Hinge pin for the ankle of a leg brace, 10,000 a year. Distances run outward from the back of its carrier plate.

- The plate is stainless steel 304, 2 mm thick, with an 8 mm hole. The pin must be fixed in it for good.
- Behind the plate, a plastic arm 2.4 mm thick has a hole 12.1 mm in diameter right through it. The pin should also locate the plate in this hole, and must not stand out of it toward the ankle.
- Outside the plate turn a flanged polymer bush and its carrier, from 2 to 7 mm, then a 0.5 mm thrust washer. The bush's bore is 8.01 mm as pressed in.
- An M4 × 6 screw with a 12 mm head keeps these on. They need 0.2 to 0.3 mm of end play, whatever the screw's torque.
- Load: 720 N across the pin, 2.5 mm outside the plate's front face.
- It swings with every stride, in rain and grit.

Everything here is round, so the pin is turned from bar. It is stainless 304 like the plate, so that the two can be welded.

The shank is 7.96 mm, which leaves 0.05 mm of play in the bush. It ends 7.75 mm from the plate's back. Bush, carrier and washer reach 7.5 mm, so the retaining screw's head lands on the pin, steel on steel, and 0.25 mm of end play remains however hard it is tightened.

A head 12 mm across and 2 mm thick lies against the back of the plate. A laser weld through it joins the two, and its rim fits the arm's 12.1 mm hole as a spigot. It ends 0.4 mm short of the arm's inner face.

The pin is tapped M4 right through. The hollow section still has a modulus of 46 mm³. The shank has 0.04 mm of play in the plate's hole and is held only by its head, at the plate's back, so the lever is 4.5 mm. There 720 N makes 70 MPa, about a third of the yield strength of 304. Both ends have a 0.3 mm chamfer.

CAD program (CadQuery, mm):

```python
"""Pivot pin. Tapped M4 right through; a flush laser lap weld through its head fixes it to the back of the plate"""

import cadquery as cq

FORK_X = 45.5  # seat of the joint plates
PLATE_T = 2
PIN_D, PIN_EDGE = 8, 0.3  # 70 MPa at 720 N
PIN_SHANK_D = PIN_D - 0.04  # 8 e8: it runs free in the bush, whose bore closes as it is pressed in
PIN_HEAD_D = 12
PIN_HEAD_H = 2
BUSH_FLANGE = 0.5
WASHER_T = 0.5
END_PLAY = 0.25
SECTOR_X = FORK_X + PLATE_T + BUSH_FLANGE
SECTOR_T = 4.5
PIN_END = SECTOR_X + SECTOR_T + WASHER_T + END_PLAY

pin = (
    cq.Workplane("XY")
    .circle(PIN_HEAD_D / 2)
    .extrude(-PIN_HEAD_H)
    .faces(">Z")
    .workplane()
    .circle(PIN_SHANK_D / 2)
    .extrude(PIN_END - FORK_X)
    .faces("<Z or >Z")
    .edges()
    .chamfer(PIN_EDGE)
    .faces(">Z")
    .workplane()
    .hole(4)
)

result = pin
```
